Please design the left antenna of a toy robot: a round dish on a flat stalk that carries a rocket pointing forward. Datum: the dish's centre, y outward along the stalk, z forward, z = 0 on the seam between the head's front and back halves.

The head's front half has a channel 10.14 mm wide and 4.55 mm deep from the seam. The head's surface crosses it at y = -16.3 and it ends at y = -23.5. At its inner end there is a wider pocket, 14 mm across, 1.6 mm long and 2.3 mm deep. The back half's wall closes the channel over its first 1.8 mm; further in it is open behind.

The rocket's tail is 6.8 mm across and 5.5 mm long, on the axis x = 7, y = -0.5; its shoulder sits at z = 7, its body ends at z = 27, and a tip cemented to that ends at z = 36.5. Children will pull the rocket with up to 90 N, in any direction. Stay within 15 mm of the datum on the outer side. Yearly need: 100,000.

The hard case is the 90 N pull on the rocket. I mould the antenna in polycarbonate, with everything drawn along z so that the mould opens straight. Inside the dish's hollow the stalk and the hub widen toward the front, since the core there withdraws backward; with the draft they have outside, they would catch it by 0.04 mm a side.

An ABS stalk of 10 x 4.5 mm would fill the channel, but not bear the pull. A forward pull would bend it at the head with 90 x 15.8/33.8 = 42 MPa, about the yield of ABS; an outward pull at the rocket's tip, z = 36.5, with 90 x 34.3/33.8 = 91 MPa. A sideways pull there would twist it with 90 x 34.3/(0.25 x 10 x 4.5²) = 61 MPa in shear, where ABS yields at about 24: a miss by a factor of 2.5.

So the stalk is 7 mm thick, level with the hub, and the material is polycarbonate, which yields at about 60 MPa, or 35 in shear: the twist gives 90 x 33/(0.23 x 10 x 7²) = 26 MPa, still too much for ABS, and the outward pull 90 x 33/81.7 = 36 MPa, or 41 across the two grooves in the stalk's front. The stalk runs on to y = 6, past the rocket's hole, so that it holds the hub's wall on both sides. So thick a stalk cools for about a minute in the mould, and I gate it at its hidden end to keep it fed, or it would sink. The cement is a two-part one, since a solvent can craze polycarbonate under load.

I ask the head's designer for a channel 7.05 mm deep, with sides that bear the same 3 N m, and for a rib in the back half, 10 mm wide and 2 mm thick, against the stalk's inner end, where otherwise only cement would hold it. A forward pull levers that end backward, and an inward pull at the rocket's tip twice as hard, with about 90 x 33/6 = 495 N, against which the head's screws must keep the halves together.

The rocket's seat is larger too. At the hub's mouth, z = 7, the same pull at the tip would bend a rocket's tail 6.8 mm across, with a 3.8 mm bore, with 90 x 29.5/27.9 = 95 MPa, which neither plastic bears. I ask the rocket's designer for polycarbonate as well, and for a tail 9 mm across at the hub and 7 mm long, tapered 0.6° a side like its hole, under a shoulder 10 mm across: that gives 90 x 29.5/69.3 = 38 MPa, and 90 x 33/(3.14 x 4.5² x 7) = 7 MPa in the cement round it. The hub is drawn to suit, 14 mm across with a 9.1 mm hole. It reaches x = 14.1, which stays within the 15 mm.

Against a pull along the stalk, a barb 13 mm wide hooks behind the channel's sides. Its two lugs shear at 90/(2 x 1.5 x 2.25) = 13 MPa, even without cement.

The dish is 23 mm across and hollow behind, with a 1.3 mm wall. The hub rises to z = 7, and its hole has a lead-in and leaves 2.45 mm of wall round the rocket's tail.

The part in FreeCAD (millimetres):

```python
"""Left antenna, in polycarbonate."""

import FreeCAD as App
import Part
from FreeCAD import Vector
from math import atan2, cos, radians, sin, tan

DRAFT, RIB_DRAFT = 1.0, 0.6
GLUE = 0.05  # gap for cement
ROCKET_AT = (7, -0.5)
DISH_D, DISH_H, DISH_T = 23, 3.6, 1.3
STALK_W, STALK_T, STALK_L, STALK_BARB, STALK_GROOVES = 10, 7, 23.5, 13, (8.5, 11.5)
BARB_L, BARB_T = 1.5, 2.25  # to fit the pocket in the head
DISH_HUB_D, DISH_HUB_H, STALK_TOP = 14, 7, 6  # the stalk runs past the rocket's hole
ROCKET_TAIL_D = 9


def about(middle, size):
    return middle - size / 2, middle + size / 2


def block(xs, ys, z0, z1, draft=DRAFT):
    """A rectangle between two x and two y at z0, drawn to z1, up or down, with draft."""
    inset = abs(z1 - z0) * tan(radians(draft))
    low, high = (0, inset) if z1 > z0 else (inset, 0)
    # a wedge tapers along its y, so it is made lying down and then stood up
    wedge = Part.makeWedge(
        xs[0] + low, min(z0, z1), -ys[1] + low, -ys[1] + high, xs[0] + high,
        xs[1] - low, max(z0, z1), -ys[0] - low, -ys[0] - high, xs[1] - high,
    )
    return wedge.rotated(Vector(0, 0, 0), Vector(1, 0, 0), 90)


def post(at, z0, z1, d, draft=RIB_DRAFT):
    """A round boss or core pin from its root at z0 to its tip at z1, where it is d across."""
    high = abs(z1 - z0)
    return Part.makeCone(d / 2 + high * tan(radians(draft)), d / 2, high, Vector(*at, z0), Vector(0, 0, z1 - z0))


def pin_hole(at, mouth, floor, d):
    """What a tapered core pin forms: a hole that is d across at its mouth."""
    return post(at, mouth, floor, d - 2 * abs(floor - mouth) * tan(radians(RIB_DRAFT)))


def lead_in(at, z, way, d, size=0.3):
    """The chamfer at the mouth of a hole that runs from z along way."""
    return post(at, z - way * 0.1, z + way * size, d - 0.02, 45)


def dish_dome(wall=0, radius=8):
    """The dish, or its hollow back."""
    r, low = DISH_D / 2 - wall, -bool(wall)
    rim, top = 0.1 if wall else 1.1, DISH_H - wall
    # the corner between the slope and the flat top is rounded
    slope = atan2(top - rim, r / 2)
    reach = radius * tan(slope / 2)
    start = Vector(r / 2 + reach * cos(slope), 0, top - reach * sin(slope))
    middle = Vector(r / 2 - reach + radius * sin(slope / 2), 0, top - radius + radius * cos(slope / 2))
    end = Vector(r / 2 - reach, 0, top)
    sides = Part.makePolygon([end, Vector(0, 0, top), Vector(0, 0, low), Vector(r, 0, low), Vector(r, 0, rim), start])
    profile = Part.Wire(sides.Edges + [Part.Arc(start, middle, end).toShape()])
    return Part.Face(profile).revolve(Vector(0, 0, 0), Vector(0, 0, 1), 360)


# in the dish's hollow, stalk and hub narrow toward z = 0, the way the core withdraws
roots = block((-STALK_W / 2 - 0.2, ROCKET_AT[0]), (-DISH_D / 2, STALK_TOP + 0.2), DISH_H, 0)
roots = roots.fuse(post(ROCKET_AT, DISH_H, 0, DISH_HUB_D + 0.4, DRAFT))
roots = roots.common(dish_dome(DISH_T / 2))

antenna = dish_dome().cut(dish_dome(DISH_T))
antenna = antenna.fuse(block(about(0, STALK_W), (-STALK_L, STALK_TOP), 0, STALK_T))
antenna = antenna.fuse(block(about(0, STALK_BARB), (-STALK_L, BARB_L - STALK_L), 0, BARB_T))
for y in STALK_GROOVES:
    antenna = antenna.cut(block(about(0, STALK_W - 3), about(-y, 1.2), STALK_T + 0.1, STALK_T - 0.3))
antenna = antenna.fuse(post(ROCKET_AT, 0, DISH_HUB_H, DISH_HUB_D, DRAFT))
antenna = antenna.fuse(roots).removeSplitter()
antenna = antenna.cut(pin_hole(ROCKET_AT, DISH_HUB_H, 0, ROCKET_TAIL_D + 2 * GLUE))
antenna = antenna.cut(lead_in(ROCKET_AT, DISH_HUB_H, -1, ROCKET_TAIL_D + 2 * GLUE))

result = antenna.removeSplitter()
Part.show(result)
```
